Load cables at 57 V and up to 84 A are bolted to two studs at the rear of a rack shelf. A dropped tool must not reach the nuts, yet the installer should see them. Sizes are in mm from a point midway between the poles.

- Studs: 9.4 to each side, 3.85 below; M5 nuts, 8 across flats.
- Right-angle lugs: the cables leave rearward, 12 to 16 above the studs, and are up to 11 thick.
- Two M3 threaded spacers end in the plane of this part, 25 to each side and 11.5 above.
- The plastic housing round the studs ends in the same plane.
- Free space: 18.4 below; 19.6 above, but only 18.4 from 19.9 toward the shelf's middle on, under a flange; 30.4 toward the shelf's near end, where nuts stand, and 31.4 toward its middle, where a fuse drawer pulls out.
- The part must come off with the cables in place.
- It must be flame-retardant; 3,000 a year.

A flat plate is enough, because the housing's rim already closes the sides. I cut it from 1.5 mm clear flame-retardant polycarbonate on a steel-rule die, 60 x 36 mm with 3 mm corners.

The cables decide the shape. Two slots 12.5 mm wide, one over each pole, open at the top edge, so the plate, once unscrewed and drawn back, slides down and off past connected cables. Their round ends are centred 12 mm above the studs, where the lowest cable sits. The slots end 1.9 mm above the middle, and the nuts' corners reach at most 0.8 mm above it, so the nuts stay covered.

Between the slots 6.3 mm of sheet remains, and 7.6 mm between a slot and the screw hole beside it. Two 3.4 mm holes take the M3 screws into the spacers.

The part in CadQuery (millimetres):

```python
"""Terminal cover."""

import cadquery as cq

HEIGHT = 41.7
MID = HEIGHT / 2
M3_CLEAR = 3.4
BAR_WIDTHS = (16, 11, 6)
BAR_W = BAR_WIDTHS[0]
STUD_Z = 17
BARRIER = 2.4
POCKET_W = BAR_W + 0.4
POLE_PITCH = POCKET_W + BARRIER
BOSS_X = 25
BOSS_Z = 11.5
SHIELD_W, SHIELD_H, SHIELD_T, SHIELD_R, CABLE_W, CABLE_RISE = 60, 36, 1.5, 3, 12.5, 12
CABLE_Z = STUD_Z + CABLE_RISE - MID

result = (
    cq.Workplane("XY")
    .box(SHIELD_W, SHIELD_H, SHIELD_T, centered=(True, True, False))
    .edges("|Z")
    .fillet(SHIELD_R)
    .faces(">Z")
    .workplane(origin=(0, 0, 0))
    .pushPoints([(-POLE_PITCH / 2, SHIELD_H / 2), (POLE_PITCH / 2, SHIELD_H / 2)])
    .slot2D(SHIELD_H - 2 * CABLE_Z + CABLE_W, CABLE_W, 90)
    .cutThruAll()
    .faces(">Z")
    .workplane(origin=(0, 0, 0))
    .pushPoints([(-BOSS_X, BOSS_Z), (BOSS_X, BOSS_Z)])
    .hole(M3_CLEAR)
)
```
